- Carries one end of a UV-C tube on top of a telescopic robot arm, at the forearm's root.
- Datum: lamp axis, at the face toward the tube. The forearm's cover lies 16 below the axis.
- Lamp holder: a 14 mm square body, 10 deep, behind a round flange of 25 that lies on the face. It is bedded in silicone and can be renewed.
- Its lead drops through a 10 mm hole in the cover, 7 behind the face. That hole has a 6 mm hole 10 to each side; the cover is 2.5 thick.
- Raised cheeks of the cover stand beside it, 31 apart at the cover and 38 apart 9 higher.
- When the arm draws in, another cover comes to 22 behind the face.
- Load: half of a 53 g tube, and the quarter turn by hand that locks it.
- Strong UV-C, warm. 48 a year.

The lug has a blind square socket that meets a lead hole at a right angle, and loads are only a hand's twist. Printing makes that in one piece without a tool. ASA is used for the UV-C and because it can be bonded to the cover.

The socket is 14.2 square and 10.5 deep, which leaves room for silicone. A 10 mm hole runs down from it, 7 behind the face. Two 5.7 pegs, 2.5 long, enter the cover's 6 mm holes. They place the lug and keep it square to the lamp; the tube's twist is left to the glue under the foot, about 360 mm².

Pegs 20 apart need 25.7, so the foot is 26 wide, well inside the 31 between the cheeks. At 19 long it stays 3 short of the other cover when the arm is in. It stands 50 high, with flanks that taper by 2°. It is printed on its face, with supports under the pegs and 25% infill.

CAD program (FreeCAD, mm):

```python
"""Root lug."""

import math
import FreeCAD as App
import Part
from FreeCAD import Vector

WALL = 2.5  # vacuum-formed covers; all are ASA, which bears the lamps' light better than ABS
BOND = 0.1  # glue line at a trimmed rim, and on the side of a cover that the tool doesn't form
PAST = 45  # a skin runs on this far past its trim line
LAMP_HIGH = 16
LUGS = {"lamp": (28, 34, 34), "short": (18, 34, 34), "root": (19, 26, 50), "head": (48, 38, 38)}  # long, wide, high
SOCKET, SOCKET_DEEP, LEAD_AT, LEAD_D = 14, 10, 7, 10
PEG_HOLE, PEG_PLAY, PEG_PITCH = 6, 0.3, 20  # two pegs under each lug place and clock it on its cover


def both(*half):
    """An outline that is symmetric about its second axis, from its right half."""
    return [*half, *((-p[0], p[1]) for p in reversed(half) if p[0])]


def prism(points, along):
    return Part.Face(Part.makePolygon([*points, points[0]])).extrude(along)


def block(x, y, z):
    """A box between two values on each axis."""
    return Part.makeBox(*(abs(b - a) for a, b in (x, y, z)), Vector(min(x), min(y), min(z)))


def pm(v):
    return -v, v


def rising(half, z0, z1, draft):
    """A drafted section that is half wide at its rim z0, and ends at z1."""
    lean = math.tan(math.radians(draft)) * (1 if z1 > z0 else -1)
    low = z0 - math.copysign(PAST, z1 - z0)
    return both((half - lean * (low - z0), low), (half - lean * (z1 - z0), z1))


def drum(d, z0, z1, at=(0, 0)):
    return Part.makeCylinder(d / 2, abs(z1 - z0), Vector(*at, min(z0, z1)))


kind = "root"

long, wide, high = LUGS[kind]
sole, top = BOND - LAMP_HIGH, high - LAMP_HIGH

side = [(10, sole - 10), (10, top), (3 - long, top), (-long - 1, sole - 10)]
section = rising(wide / 2, sole, top, 5 if wide > 30 else 2)
body = prism([Vector(x, -wide, z) for x, z in side], Vector(0, 2 * wide, 0))
body = body.common(prism([Vector(-2 * long, y, z) for y, z in section], Vector(4 * long, 0, 0)))

# round the top and the far end; the sole and the socket's face are trimmed flat
edges = [e for e in body.Edges if e.CenterOfMass.x < 10 - 0.01 and e.CenterOfMass.z > sole - 10 + 0.01]
body = body.makeFillet(3, edges)
body = body.common(block((-long, 0), pm(wide), (sole, top)))

body = body.cut(block((-SOCKET_DEEP - 0.5, 0), pm(SOCKET / 2 + 0.1), pm(SOCKET / 2 + 0.1)))
body = body.cut(drum(LEAD_D, sole - 5, 0, (-LEAD_AT, 0)))
pegs = [drum(PEG_HOLE - PEG_PLAY, sole - WALL, sole + 1, (-LEAD_AT, y)) for y in pm(PEG_PITCH / 2)]

result = body.multiFuse(pegs).removeSplitter()
Part.show(result)
```
